- Hangs under the middle of a drone's wing and holds two D-sub plugs, so that they meet the power board as the wing is set down.
- Datum: board's upper face; x from the centre plane, y from the plugs' cross line, aft positive.
- Plugs at x = ±20, long side fore and aft. Upper face of their flanges at height 13.8, tapping screws 2.2 × 6.5 at y = ±23.5, bodies 41 long.
- Wing underside: two thin metal skins that meet at x = 0, at height 37 on the cross line, 41.5 at y = -23.5 and 45 at y = 23.5.
- Holes in the skins: 30 mm at x = ±25 for power leads; 14 mm at x = 0, y = -3.6 for two flat cords with 4 × 5 plugs.
- Two cord sockets, 5.4 × 6.4 × 7, side by side near the middle, facing aft.
- Allow 50 N of mating force for each plug. 200 a year.

The top must follow a curved, beaded wing skin while the bottom must sit at an exact height. Sintered PA12 gives both in one piece, without a tool.

A flange 1.6 mm thick, 48 × 57, follows the skin and is bonded to both halves, so it also ties them across the joint. The bond is made with the plugs mated, and the glue takes up the wing's tolerance.

Two cross walls, 1.6 mm thick, hang down at the plugs' screw lines. Each ends in two 5 mm posts with 1.75 mm pilots for the tapping screws. Both plugs together push 100 N into 2 × 48 × 1.6 mm² of wall: 0.65 MPa.

The thin sheet's bare edges would cut the leads' insulation. Two collars with 1 mm walls therefore reach up through the 30 mm holes and line them. A 7 × 8 mm way lets the cord plugs through. The front wall's rear face takes the cord sockets, which then face aft.

CAD program (CadQuery, mm):

```python
"""Plug bracket. Bonded under the wing's middle with both plugs mated. It holds them so that they meet the power board as the wing is set down, lines the leads' holes, and carries the aileron cords' sockets.
Here y = 0 at the wing's leading edge and z = 0 at the drone's belly; the brief's datum lies at y = 125, z = 58."""

import math
import cadquery as cq

WING_Z = 114  # chord plane above the belly
GLUE = 0.1  # bond line
BOND = 0.3
ROOT_X = 56
ROOT = (0, 234, 43, 8.2)  # nose, tail, thickness, camber
METAL_SKIN = 0.38
EDGE = 1.5  # half the trailing edge's thickness
DUCT_Y, DUCT_W, DUCT_DEPTH = 125, 72, 8  # cable bead in the inner panel's lower skin
ROOT_HOLE = 30
ROOT_HOLE_X = 25
LINER = 1
CORD_WAY = (7, 8)
LEAD_Y = 118
SEAM_Z = 92
DECK_Z = 50
BOARD_T = 2
STANDOFF_H = 6
DSUB_FLANGE = (12.5, 53, 0.8)
DSUB_HOLES = (-23.5, 23.5)
WING_PLUG_X = 20
WING_PLUG_Z = 13
PILOT = 1.75
SIDES = (1, -1)  # left, right


def half_thickness(share):
    """NACA four-digit thickness, with a blunt trailing edge."""
    thick = ROOT[2]
    return 5 * thick * (0.2969 * share**0.5 - 0.126 * share - 0.3516 * share**2 + 0.2843 * share**3 - 0.1036 * share**4) + EDGE * share**2


def on_foil(share, side):
    """The point (y, z) at that share of the chord: side 1 above, -1 below."""
    nose, tail, _, camber = ROOT
    y = nose + (tail - nose) * share
    bead = DUCT_DEPTH * math.cos(math.pi * min(abs(y - DUCT_Y) / DUCT_W, 0.5)) ** 2 * (side < 0)
    return cq.Vector(y, WING_Z + camber * share * (1 - share) * (5.2 - 2.6 * share) + side * half_thickness(share) - bead)


def flank(side, inset, count=28):
    """Points from the nose aft along one side, inset from the skin; they end where the two sides close."""
    nose, tail = ROOT[:2]
    last = (tail - max(inset, 0) - nose) / (tail - nose)
    while 2 * half_thickness(last) < 2 * inset + 0.9:
        last -= 0.002

    def spot(u):
        return on_foil(last * (1 - math.cos(u * math.pi / 2)), side)

    points = [cq.Vector(nose + inset, WING_Z)]
    for k in range(1, count + 1):
        way = (spot(k / count) - spot(k / count - 1e-4)).normalized()
        points.append(spot(k / count) + cq.Vector(way.y, -way.x) * (side * inset))
    points[-1] = cq.Vector(spot(1).x - min(inset, 0), points[-1].y)
    return points


def foil(inset):
    """The whole section, inset from the skin, as a solid across the wing's middle."""
    upper, lower = (flank(side, inset) for side in SIDES)
    points = upper[::-1] + lower[1:]
    return (
        cq.Workplane("YZ", origin=(-ROOT_X, 0, 0))
        .spline(points, parameters=list(range(len(points))))
        .close()
        .extrude(2 * ROOT_X)
    )


BOARD_TOP = DECK_Z + STANDOFF_H + BOARD_T
CORD_WAY_Y = LEAD_Y + CORD_WAY[1] / 2 - 0.6  # the cords lie on its front wall

floor, reach, wall = BOARD_TOP + WING_PLUG_Z + DSUB_FLANGE[2], WING_PLUG_X + 4, 1.6
bottom = SEAM_Z - 5
posts = [(s * WING_PLUG_X, y) for s in SIDES for y in DSUB_HOLES]
holes = [(s * ROOT_HOLE_X, 0) for s in SIDES]


def rods(d):
    """Rods through the root holes."""
    return (
        cq.Workplane("XY", origin=(0, DUCT_Y, bottom))
        .pushPoints(holes)
        .circle(d / 2)
        .extrude(WING_Z - bottom)
    )


liners = (
    rods(ROOT_HOLE - BOND)
    .cut(foil(METAL_SKIN + 0.5))
    .intersect(foil(-GLUE - wall - 0.4))
)

# glue flange
flange = (
    cq.Workplane("XY", origin=(0, DUCT_Y, bottom))
    .rect(2 * reach, 2 * DSUB_HOLES[1] + 10)
    .extrude(WING_Z - bottom)
    .intersect(foil(-GLUE - wall))
)

# walls with screw posts for the plugs
walls = (
    cq.Workplane("XY", origin=(0, DUCT_Y, floor))
    .pushPoints([(0, y) for y in DSUB_HOLES])
    .rect(2 * reach, wall)
    .extrude(WING_Z - floor)
    .pushPoints(posts)
    .circle(5 / 2)
    .extrude(8)
    .pushPoints(posts)
    .circle(PILOT / 2)
    .cutBlind(6.5)
)

cord_way = cq.Workplane("XY", origin=(0, CORD_WAY_Y, 0)).box(*CORD_WAY, 2 * WING_Z)

result = (
    flange.union(walls)
    .cut(foil(-GLUE))
    .union(liners)
    .cut(rods(ROOT_HOLE - BOND - 2 * LINER))
    .cut(cord_way)
)
```
